Please design the tyre for a 0.64 g robot that should climb a 45 degree board faced with fine abrasive paper. Grip is what limits it.

The hub is finished. From the outer face of its flange (3.6 mm diameter), the seat is 1.6 mm in diameter for 1.45 mm; a bead of 1.8 mm diameter follows and ends at 1.65 mm. The axle's centre is fixed at 2.1 mm above the floor. The tyre shouldn't stand out past the hub.

It is also the drive's overload clutch. It sits on a film of silicone grease and should turn on the hub at about 0.13 mNm, without coming off. It must be replaceable by hand under a microscope. We need forty a year, for dry indoor use.

Grip and stretch both point to natural rubber, pressed from a weighed charge in a two-part mould.

The axle height fixes the outside diameter at 4.2 mm, measured on the hub. The tyre is moulded at 4.13, because rubber keeps its volume and the outside grows when the bore is stretched: moulded at 4.2, it would grow to about 4.27 on the seat and lift the axle 0.035 too high. The width is 1.6 mm, which ends 0.05 short of the hub's outer face. The bore is moulded at 1.4 mm for the 1.6 seat, so the stretched tyre presses on the hub. That pressure sets the slip torque; 0.13 mNm is an estimate until tested with the grease. A recess of 1.8 mm at the outer end makes room for the bead, which keeps the tyre on while it slips.

The shoulders have radii of 0.2 mm inside and 0.8 mm outside, with 0.6 mm of flat tread between them. The mould parts at the inner shoulder, so no flash lies on the tread.

The part in FreeCAD (millimetres):

```python
"""Tyre."""

import FreeCAD as App
import Part
from FreeCAD import Vector

WIDTH = 10.0
TYRE_W, TYRE_Y = 1.6, 3.35
TYRE_MOULDED_D = 4.13  # grows to 4.2 when the tyre is stretched on to its seat
TYRE_OUTER_R, TYRE_INNER_R = 0.8, 0.2
TYRE_STRETCH = 0.2  # the bore is moulded so much smaller than its seat
END_PLAY = 0.03  # each side
CASE_Y = 2.4
SPUR_W = 0.35
THRUST_BOSS_T = 0.05
SPUR_LENGTH = THRUST_BOSS_T + SPUR_W
SPUR_Y = CASE_Y + END_PLAY
HUB_Y = SPUR_Y + SPUR_LENGTH
HUB_LENGTH = WIDTH / 2 - HUB_Y
HUB_BEAD_D, HUB_BEAD_T = 1.8, 0.2
TYRE_AT = TYRE_Y - HUB_Y  # from the hub's thrust face
HUB_SEAT_D = 1.6  # the tyre turns between flange and bead if it is overloaded

tyre = Part.makeCylinder(TYRE_MOULDED_D / 2, TYRE_W)
tyre = tyre.makeFillet(TYRE_INNER_R, [e for e in tyre.Edges if e.CenterOfMass.z < 0.001])
tyre = tyre.makeFillet(TYRE_OUTER_R, [e for e in tyre.Edges if e.CenterOfMass.z > TYRE_W - 0.001])
bore = Part.makeCylinder((HUB_SEAT_D - TYRE_STRETCH) / 2, TYRE_W)
bead = Part.makeCylinder(HUB_BEAD_D / 2, HUB_BEAD_T, Vector(0, 0, HUB_LENGTH - HUB_BEAD_T - TYRE_AT))
tyre = tyre.cut(bore).cut(bead)

result = tyre.removeSplitter()
Part.show(result)
```
